This is the structural platform of a bench feeder that weighs itself: everything weighed stands on it, and one load cell carries it.
- Datum: the cell's middle, x forward; z = 0 is the platform's top.
- Cell, from below: four M6 threads at x = 49 and 68, y = ±12.5. Their screws go in from above, through holes in a 1.9 mm deck. A flat plate later slides over those holes.
- Two columns on the deck: M8 screws from below at x = ±35, y = ±155.
- Drive: M5 screws from above at x = -105 and 125, y = ±74.
- Lift stops: M10 rods hang at x = ±202, y = ±85.
- Overload stops press up at x = ±202, y = ±115, with up to 1,000 N on one.
- Spirit level: M4 at x = -200 and -170, y = -75. Earth lead: M4 from below at x = 204, y = -60.
- Room inside the deck's skirts: 461 × 366.
- 9 kg at most; 60 a year.

Everything weighed meets at this platform, and much of it screws in. A single 304 plate of 9.53 does both jobs: it is stiff, and it gives an M10 rod six turns of thread without weld nuts or inserts.

At 440 × 356 it clears the skirts by 5 or more. Uncut it would weigh 11.8 kg. Six windows take out about 4 kg and leave ribs under the drive's screws, the columns and the stops.

The worst case is 1,000 N on one rear stop. If only that side's ribs carry it, 48 mm of width is left beside the M5 hole at x = -105: 1,000 × 97 / (48 × 9.53² / 6) = 134 MPa, below the yield of 304.

The cell's holes are countersunk, so the heads end flush and the drive's plate can slide over them. A cap head would stand 4 above the deck.

Outline and windows are laser-cut with 12 mm corners; all holes are drilled in a jig. The plate is passivated.

CAD program (CadQuery, mm):

```python
"""Weigh frame. Here z = 0 is its underside, and its top lies at z = PLATE."""

import cadquery as cq

PLATE = 9.53
CLEAR = {3: 3.4, 4: 4.5, 5: 5.5, 6: 6.6, 8: 9, 10: 11}
SINK = {4: 8.96, 5: 11.2, 6: 13.44}  # ISO 10642 heads
DECK_W = 370
FOOT_X = 202
FRAME_L, FRAME_W, FRAME_CORNER = 440, 356, 12
FRAME_WINDOWS = [((125, 70), (250, 250, 2, 2)), ((90, 110), (276, 1, 2, 1))]  # size and grid
CELL_HOLES = [(x, y) for x in (49, 68) for y in (-12.5, 12.5)]
TIE_ROD_Y = 85
FRAME_EARTH_AT = (204, -60)
LEVEL_AT = (-185, -75)
LEVEL_SCREW_X = 15
COLUMN_SCREWS = [(-35, 30), (35, 30)]
MOUNT_X = 10
MOUNT_SCREW_X = 115
MOUNT_SCREW_Y = 74
MOUNT_SCREWS = [(MOUNT_X + x * MOUNT_SCREW_X, y * MOUNT_SCREW_Y) for x in (-1, 1) for y in (-1, 1)]
COLUMN_HOLES = [(x, side * (DECK_W / 2 - y)) for side in (-1, 1) for x, y in COLUMN_SCREWS]
LEVEL_HOLES = [(LEVEL_AT[0] + side * LEVEL_SCREW_X, LEVEL_AT[1]) for side in (-1, 1)]
TIE_RODS = [(x * FOOT_X, y * TIE_ROD_Y) for x in (-1, 1) for y in (-1, 1)]
FRAME_TAPS = {4: [*LEVEL_HOLES, FRAME_EARTH_AT], 5: MOUNT_SCREWS, 10: TIE_RODS}

part = cq.Workplane("XY").rect(FRAME_L, FRAME_W).extrude(PLATE).edges("|Z").fillet(FRAME_CORNER)
for size, grid in FRAME_WINDOWS:
    windows = cq.Workplane("XY").rarray(*grid).rect(*size).extrude(PLATE)
    part = part.cut(windows.edges("|Z").fillet(FRAME_CORNER))

part = (
    part.faces(">Z").workplane(origin=(0, 0, PLATE))
    .pushPoints(CELL_HOLES).cskHole(CLEAR[6], SINK[6], 90)
    .faces(">Z").workplane(origin=(0, 0, PLATE))
    .pushPoints(COLUMN_HOLES).hole(CLEAR[8])
)
for size, places in FRAME_TAPS.items():
    part = part.faces(">Z").workplane(origin=(0, 0, PLATE)).pushPoints(places).hole(size)

result = part
```
